Closure for the rear of a small air cylinder; it also stops the piston. Depths are measured from the housing's rear face.

- Housing: 17 mm seat to depth 4.15, a cone from 16.5 to 16 mm by depth 4.95, then the 16 mm bore.
- A 17 × 1 retaining ring holds the closure; the ring's inner face is at 3. The ring needs a little end play to spring home.
- The piston's flat rear face must stop at 7.5. It has an 8.4 mm opening in its middle.
- Air comes in through a groove round the bore, 16.8 mm across between 7.4 and 9; its cones widen the bore from 6.7 to 10.1. The air must reach the piston's rear face at the stop.
- Seal: O-ring 14 × 1, in the 16 mm bore.
- Pressure to 8 bar, or 161 N outward; the piston rests on it with up to 145 N.
- 800 a year.

The seal has to sit beyond the cone, in the true 16 mm bore, and that sets the layout: a thin rim at the rear, a spigot that reaches into the bore, and a boss for the piston.

The rim is 16.9 mm across and 1 mm thick. It leaves 0.15 mm of end play in the seat, so the ring can spring into its groove. Its rear edge has only a 0.1 mm chamfer, because that edge bears on the ring. The spigot is 15.9 mm and ends 4 mm from the rear face. Its groove starts at 2 mm, which is depth 5 in the housing, just past the cone, and ends at depth 6.3, short of the air's groove. The groove's 14.4 mm floor squeezes the 1 mm cord by 20 %.

The boss, 11 mm across and 0.5 mm high, meets the piston outside its opening and leaves a gap round itself for the air. The cap is turned from 6061-T6 bar, parted off and faced at the rear.

The model, in CadQuery:

```python
"""Cap. Closes the cylinder at the rear, and seals in its bore. Z runs toward the piston from the cap's rear face, which is at depth 3 in the housing."""

import cadquery as cq

EDGE = 0.3  # chamfer on edges and lead-ins
CLEAR = 0.1  # where faces pass without bearing
BORE = 16
SEAT_D, SEAT_DEPTH = 17, 4.15  # takes the cap's rim
RECESS_DEPTH = 2  # from the housing's rear face to the retaining ring
RING_T = 1
CAP_AT = RECESS_DEPTH + RING_T
CAP_END_PLAY = 0.15  # lets the ring spring home; the air holds the cap against the ring
CAP_D, CAP_RIM = SEAT_D - CLEAR, SEAT_DEPTH - CAP_AT - CAP_END_PLAY
CAP_EDGE = 0.1  # small, as the rim bears on the ring
SPIGOT_D, CAP_T = BORE - CLEAR, 4
BOSS_D, BOSS_H = 11, 0.5  # stops the piston, and lets the air in behind it
CAP_GROOVE_D = 14.4
CAP_GROOVE_AT = 2
CAP_GROOVE_W = 1.3


def ring(outer, inner, at, width):
    """A groove or step round the piston's axis, from Z = at."""
    return (
        cq.Workplane("XY", origin=(0, 0, at))
        .circle(outer / 2)
        .circle(inner / 2)
        .extrude(width)
    )


cap = (
    cq.Workplane("XY")
    .circle(CAP_D / 2)
    .extrude(CAP_RIM)
    .faces("<Z")
    .edges()
    .chamfer(CAP_EDGE)
    .faces(">Z")
    .workplane()
    .circle(SPIGOT_D / 2)
    .extrude(CAP_T - CAP_RIM)
    .faces(">Z")
    .edges()
    .chamfer(EDGE)
    .faces(">Z")
    .workplane()
    .circle(BOSS_D / 2)
    .extrude(BOSS_H)
    .faces(">Z")
    .edges()
    .chamfer(CAP_EDGE)
    .cut(ring(SPIGOT_D, CAP_GROOVE_D, CAP_GROOVE_AT, CAP_GROOVE_W))
)

result = cap
```
